This base carries one measuring frame of a balancing machine and travels along the bed; one design must serve as left and right, 240 a year. Measured from its inner face, the bed's centre line and the bed's top, the 40 mm thick frame stands at the inner face, 147 mm up, with M10 threads 26 mm out at ±60 and ±160 mm and 8 mm pins at ±110; below are T-slots 14 at ±205 mm for M12 clamp bolts, and a 20 mm cross shaft in bushes of 24 mm outside diameter, 69 mm out and 30 mm up, whose 95 mm sprocket climbs along a chain sunk in the bed. Two keys 28 mm long, each on an M5 screw, guide the base in the front slot; felts of 6 x 22 mm wipe the bed at both ends of each sole, and at both ends a scraper on an M4 screw, 222 mm from the centre line and 14.2 mm up, clears the front rail. Stop posts on the centre line rise 20 mm above the bed; the rotor's 490 N acts 9 mm out from the inner face, with a rotating force of up to 500 N, 598 mm up.

A stiff box with a sprocket inside suits an iron sand casting, which is stress-relieved before it is milled.

- The base is 138 mm long and 480 mm wide. The rotor's weight falls 9 mm inside its edge, so it does not tip the base while the bolts are slack.
- End walls of 12 mm leave 114 mm inside, 9.5 mm clear on each side of the sprocket.
- Around each clamp bolt the iron is solid from top to sole, so tightening does not bend the deck.
- The frame's screws come from below through the hollow and seat in 18 mm spot faces under 25 mm of deck.
- The base touches the bed only on two soles 50 mm wide. Each has a keyway 14 mm wide and 4 mm deep.
- In the middle the end walls stop 16 mm above the bed, so the stop posts catch them by 4 mm.
- Everything is symmetrical about the centre line: turned half round, the same base fits the other side.

The part in CadQuery (millimetres):

```python
"""Pedestal base."""

import cadquery as cq

BOTH = (-1, 1)
PLATE_EDGE = 0.5
SLOT_Y = 205
SLOT_THROAT = 14
SHAFT_Z = 30
BASE_U, BASE_W, BASE_H, BASE_CORNER = 138, 480, 147, 3
BASE_RELIEF = [(190, 0), (190, 7), (110, 7), (110, 16)]
BASE_WALL, BASE_END, BASE_DECK, BASE_FILLET, BASE_ROOM, SOLE_H, THRUST_PAD, SPOT_FACE = 12, 16, 25, 8, 360, 54, (44, 6), 2
SHAFT_U = BASE_U / 2
BASE_BOLT_U = 93
KEY_U = (14, 124)
KEY_SEAT = 4
BUSH_D = 24
WIPER_U, WIPER_Y, WIPER_W, WIPER_H, OIL_GROOVE_U, OIL_GROOVE_H = (7, 131), (218, 234), 6, 5, (38, 69, 100), 1
SCRAPER_Y = 222
SCRAPER_H = 28
SCRAPER_GAP = 0.2
SCRAPER_THREAD = 10
SCRAPER_Z = SCRAPER_GAP + SCRAPER_H / 2
FRAME_SCREW_U, FRAME_SCREW_Y, FRAME_DOWEL_Y, DOWEL_SEAT = 26, (-160, -60, 60, 160), (-110, 110), 16
PITCH = {3: 0.5, 4: 0.7, 5: 0.8, 6: 1, 8: 1.25, 10: 1.5, 12: 1.75, 14: 2, 16: 2}
TAP_DRILL = {3: 2.5, 4: 3.3, 5: 4.2, 6: 5, 8: 6.8, 10: 8.5, 12: 10.2, 14: 12, 16: 14}
BOLT_HOLE = 13.5  # ISO 273, for M12
KEY_THREAD = 12


def mid(ends):
    return (ends[0] + ends[1]) / 2


def span(ends):
    return ends[1] - ends[0]


def mirrored(half):
    """A whole outline from its right half."""
    return [*half, *[(-x, y) for x, y in reversed(half)]]


def holes(d, points, plane, depth):
    return plane.pushPoints(points).circle(d / 2).extrude(depth)


def tapped(m, points, plane, depth):
    """Blind threads, drilled three pitches deeper."""
    drilled = holes(TAP_DRILL[m], points, plane, depth + 3 * PITCH[m])
    return drilled.union(holes(m, points, plane, depth))


def slots(width, places, depth):
    """Round-ended slots along y in both soles."""
    return (
        cq.Workplane("XY")
        .pushPoints([(u, j * mid(WIPER_Y)) for u in places for j in BOTH])
        .slot2D(span(WIPER_Y) + width, width, 90)
        .extrude(depth)
    )


def base_room():
    """The hollow of a pedestal base, open below between the two soles"""
    ceiling, (pad, proud) = BASE_H - BASE_DECK - SPOT_FACE, THRUST_PAD
    between, over = BASE_ROOM + 2 * proud, BASE_W - 2 * BASE_END
    gallery = (  # reaches over the soles, beside the piers under the clamp bolts
        cq.Workplane("XY", origin=(BASE_WALL, 0, SOLE_H))
        .box(BASE_BOLT_U - BASE_END - BASE_WALL, over, ceiling - SOLE_H, centered=(False, True, False))
        .edges()
        .fillet(BASE_FILLET)
    )
    # pads for the thrust bushes
    thrust_pad = (
        cq.Workplane("XY", origin=(SHAFT_U, (BASE_ROOM + proud) / 2, 0))
        .box(pad, proud, SHAFT_Z + pad / 2 - 4, centered=(True, True, False))
        .edges("|Y and >Z")
        .fillet(8)
    )

    def pad_root(edge):
        c = edge.Center()
        return abs(c.y) > between / 2 - 0.1 and 0.1 < c.z < SOLE_H and abs(c.x - SHAFT_U) < pad / 2 + 0.1

    return (
        cq.Workplane("XY", origin=(BASE_WALL, 0, 0))
        .box(BASE_U - 2 * BASE_WALL, between, ceiling, centered=(False, True, False))
        .edges("|Z or >Z")
        .fillet(BASE_FILLET)
        .cut(thrust_pad)
        .cut(thrust_pad.mirror("XZ"))
        .edges()
        .filter(pad_root)
        .fillet(3)
        .union(gallery)
    )


half, seat = BASE_W / 2, BASE_H - BASE_DECK
bottom = cq.Workplane("XY")
top = cq.Workplane("XY", origin=(0, 0, BASE_H))

base = (
    cq.Workplane("XY")
    .box(BASE_U, BASE_W, BASE_H, centered=(False, True, False))
    .edges("|Z")
    .fillet(BASE_CORNER)
    .faces(">Z")
    .edges()
    .chamfer(PLATE_EDGE)
    .cut(base_room())
)

# clears the channel and the chain
base = base.cut(cq.Workplane("YZ").polyline(mirrored(BASE_RELIEF)).close().extrude(BASE_U))

base = base.cut(holes(BUSH_D, [(SHAFT_U, SHAFT_Z)], cq.Workplane("XZ", origin=(0, half, 0)), BASE_W))
base = base.cut(holes(BOLT_HOLE, [(BASE_BOLT_U, j * SLOT_Y) for j in BOTH], bottom, BASE_H))

# keyway, wiper pockets and oil grooves in each sole
keyways = (
    cq.Workplane("XY")
    .pushPoints([(SHAFT_U, j * SLOT_Y) for j in BOTH])
    .rect(BASE_U, SLOT_THROAT)
    .extrude(KEY_SEAT)
)
base = base.cut(keyways)
base = base.cut(slots(WIPER_W, WIPER_U, WIPER_H))
base = base.cut(slots(WIPER_W, OIL_GROOVE_U, OIL_GROOVE_H))
key_seats = cq.Workplane("XY", origin=(0, 0, KEY_SEAT))
base = base.cut(tapped(5, [(u, j * SLOT_Y) for u in KEY_U for j in BOTH], key_seats, KEY_THREAD))

# for a scraper at each end of the front sole; in both soles, as the base serves either pedestal
scraper_threads = tapped(4, [(j * SCRAPER_Y, SCRAPER_Z) for j in BOTH], cq.Workplane("YZ"), SCRAPER_THREAD)
base = base.cut(scraper_threads).cut(scraper_threads.mirror("YZ", (SHAFT_U, 0, 0)))

frame_screws = [(FRAME_SCREW_U, y) for y in FRAME_SCREW_Y]
frame_dowels = [(FRAME_SCREW_U, y) for y in FRAME_DOWEL_Y]
base = base.cut(holes(18, frame_screws, bottom, seat))
base = base.cut(holes(11, frame_screws, cq.Workplane("XY", origin=(0, 0, seat)), BASE_DECK))
base = base.cut(holes(8, frame_dowels, top, -DOWEL_SEAT))
base = base.cut(holes(6, frame_dowels, top, -(BASE_DECK + SPOT_FACE)))  # vents the dowel's seat and takes a drift

result = base
```
